- Carries a servo motor's torque to the large gear of a robot's waist joint.
- Motor shaft: 22 mm diameter and 21 mm long from its shoulder, with a 6 mm wide parallel key and an M6 thread in its end.
- An end disc, 28 mm across, and an M6 screw hold the part on.
- Mating gear: 88 teeth, module 2, 20° pressure angle, 110 mm from the shaft's axis. Its teeth lie 2 to 20 mm from the shoulder.
- Torque: 10 N m continuous and about 21 N m peak, both ways, at up to 4,900 rpm, in grease.
- The joint should have little play, and the shop cannot grind tooth flanks.
- 1,000 a year.

The centre distance fixes the teeth: 2 × 110 / 2 − 88 = 22, which is enough to avoid undercut at 20°. The tip diameter is 48 mm.

I make it 22 mm long. That covers the gear's teeth with 2 mm over at each end, and it stands 1 mm past the end of the shaft. The end disc therefore clamps the pinion against the shoulder and not the shaft itself.

At peak the tooth force is 21 / 0.022 = 955 N. The blank is 42CrMo4 tempered to 30 HRC before any cutting. It is turned, the keyway broached, the bore ground and the teeth hobbed last, so no heat treatment distorts them afterwards. Over the keyway, 5.7 mm of metal remains below the tooth roots. A plain cylinder with no hub keeps it short. Each gear's teeth are thinned by 0.06 modules, or 0.12 mm, to give running play.

The model, in CadQuery:

```python
"""J1 pinion."""

import math
import cadquery as cq

LEAD_IN = 0.5  # chamfer
KEY = {12: (4, 1.8), 14: (5, 2.3), 16: (5, 2.3), 22: (6, 2.8)}  # DIN 6885 by shaft: width, depth in the hub


def polar(radius, angle):
    return radius * math.cos(math.radians(angle)), radius * math.sin(math.radians(angle))


MOTOR_SHAFT = 22
MODULE, PINION_TEETH = 2, 22
BACKLASH = 0.06  # of each gear, in modules
PINION_WIDTH = 22


def keyway(shaft, z0, z1):
    width, depth = KEY[shaft]
    return (
        cq.Workplane("XY", origin=(0, 0, z0))
        .box(shaft / 2 + depth, width, z1 - z0, centered=(False, True, False))
    )


def tip_diameter(module, teeth):
    return module * (teeth + 2)


def flank_angle(module, teeth, radius):
    """Half the angle that a 20 degree involute tooth spans at that radius."""
    def involute(angle):
        return math.tan(angle) - angle

    base = module * teeth / 2 * math.cos(math.radians(20))
    return math.degrees((math.pi / 2 - BACKLASH) / teeth + involute(math.radians(20)) - involute(math.acos(min(1, base / radius))))


def toothed(module, teeth, z0, z1):
    """What the hob leaves; a tooth stands on +x."""
    pitch = module * teeth / 2
    root, tip = pitch - 1.25 * module, pitch + 1.1 * module
    foot = max(root, pitch * math.cos(math.radians(20)))
    middle = (foot + tip) / 2

    def at(radius, side, tooth):
        return polar(radius, 360 * tooth / teeth + side * flank_angle(module, teeth, radius))

    profile = cq.Workplane("XY", origin=(0, 0, z0)).moveTo(*at(root, -1, 0))
    for k in range(teeth):
        if k > 0:
            profile = profile.lineTo(*at(root, -1, k))
        if foot > root:
            profile = profile.lineTo(*at(foot, -1, k))
        profile = (
            profile.threePointArc(at(middle, -1, k), at(tip, -1, k))
            .lineTo(*at(tip, 1, k))
            .threePointArc(at(middle, 1, k), at(foot, 1, k))
        )
        if foot > root:
            profile = profile.lineTo(*at(root, 1, k))
    return profile.close().extrude(z1 - z0)


def pinion_blank(module, teeth, shaft, width):
    return (
        cq.Workplane("XY")
        .circle(tip_diameter(module, teeth) / 2)
        .circle(shaft / 2)
        .extrude(width)
        .edges("%CIRCLE")
        .chamfer(LEAD_IN)
    )


result = (
    pinion_blank(MODULE, PINION_TEETH, MOTOR_SHAFT, PINION_WIDTH)
    .intersect(toothed(MODULE, PINION_TEETH, -1, PINION_WIDTH + 1))
    .cut(keyway(MOTOR_SHAFT, -1, PINION_WIDTH + 1))
)
```
